Design the conductor that carries the moving contact of a vacuum interrupter and takes 265 A out to a terminal angle.

The datum is its rear end face, on which the angle is clamped. The angle has a hexagon hole, 8.5 mm across flats, for an M6 draw screw that reaches 13.8 mm into your piece and pulls with 4.2 kN. The contact lies 55.5 mm ahead, with a centring recess 6 mm wide and 1 mm deep.

An end cap of 0.5 mm sheet with a 13.2 mm hole closes the vacuum; its rear face lies 16.4 mm ahead of the datum. Behind it a plastic guide must be stopped from turning; its bore is 19.15 mm, narrowed to 16.15 mm between two flats. Ahead of the cap, a shield with a 19 mm mouth needs 2.5 mm of vacuum.

Contact and cap are vacuum-brazed. 15,000 a year.

Two jobs give two diameters. In the vacuum a 13 mm rod carries 2.0 A/mm² and clears the shield's mouth by 3 mm. Outside, a 19 mm tail gives the angle a broad face: 189 mm² remains round the hexagon hole, or 1.4 A/mm² at 22 MPa.

The step between them is the seat for the end cap, a flat land that brazes tight. Two flats, 16 mm apart, key the guide and still leave 1.4 mm of land.

The M6 thread is 16.5 mm deep, so the screw never bottoms. Over 13.8 mm of engagement the copper sees about 16 MPa, which it can hold even soft from brazing. At the thread's bottom 104 mm² is left, or 2.5 A/mm².

Oxygen-free copper does not gas in the furnace. Cold heading forms the thick tail without turning the whole rod down from 19 mm. Turning then finishes faces and the 5.8 mm contact spigot, and the flats are milled.

CAD program (build123d, mm):

```python
"""Moving stem. The face for the contact lies on z = 0; the datum, the rear end face, lies on z = 55.5."""

from build123d import *

EDGE = 0.3  # chamfer of turned ends
BAR_T = 16
SHOULDER_L = 2
BRAZE_GAP = 0.2  # on the diameter of a spigot, which clears its root radius, so that the shoulder seats and seals
CONTACT_T = 3
RECESS_D = 6
SPIGOT_D, SPIGOT_L = RECESS_D - BRAZE_GAP, 0.9
CHAMBER_L = 16.5
CHAMBER_T = 1.2
CERAMIC_L = 15
BELLOWS_L = 15.5
CAP_L = 9
CAP_T = 0.5
RING_T = 0.4
BOSS_H = 2
ROD_D, TAIL_D, TAIL_FLATS = 13, 19, 16  # the tail's end face carries the current into the angle
SCREW_D = 6
SCREW_PITCH = 1
TAP_L, TAP_DRILL_L = 16.5, 19.5
RIM_GAP = 0.4
GUIDE_HUB_L = 5.5
CHAMBER_Y = BAR_T + SHOULDER_L
CONTACT_Y = CHAMBER_Y + CHAMBER_T
ROD_Y = CONTACT_Y + 2 * CONTACT_T
FRONT_RING_Y = CHAMBER_Y + CHAMBER_L
CERAMIC_Y = FRONT_RING_Y + RING_T
BELLOWS_Y = CERAMIC_Y + CERAMIC_L + RING_T
CAP_Y = BELLOWS_Y + BELLOWS_L
TAIL_Y = CAP_Y - BOSS_H + CAP_T
GUIDE_Y = CAP_Y + CAP_L + RIM_GAP
ANGLE_Y = GUIDE_Y + GUIDE_HUB_L
ROD_L = ANGLE_Y - ROD_Y
TAIL_L = ANGLE_Y - TAIL_Y
UP = (Align.CENTER, Align.CENTER, Align.MIN)
DOWN = (Align.CENTER, Align.CENTER, Align.MAX)


def pair(inner, outer, height):
    """Two rectangles, one on each side of the axis, between an inner and an outer span."""
    with BuildSketch() as both:
        with GridLocations((inner + outer) / 2, 0, 2, 1):
            Rectangle((outer - inner) / 2, height)
    return both.sketch


with BuildPart() as stem:
    with Locations((0, 0, ROD_L)):
        Cylinder(TAIL_D / 2, TAIL_L, align=DOWN)
    chamfer(stem.edges().sort_by(Axis.Z)[-1], EDGE)
    with BuildSketch(Plane.XY.offset(ROD_L)):
        add(pair(TAIL_FLATS, 2 * TAIL_D, TAIL_D))
    extrude(amount=-TAIL_L, mode=Mode.SUBTRACT)
    Cylinder(ROD_D / 2, ROD_L, align=UP)
    Cylinder(SPIGOT_D / 2, SPIGOT_L, align=DOWN)
    with Locations((0, 0, ROD_L)):
        Hole(SCREW_D / 2, TAP_L)
        Hole((SCREW_D - SCREW_PITCH) / 2, TAP_DRILL_L)

result = stem.part
```
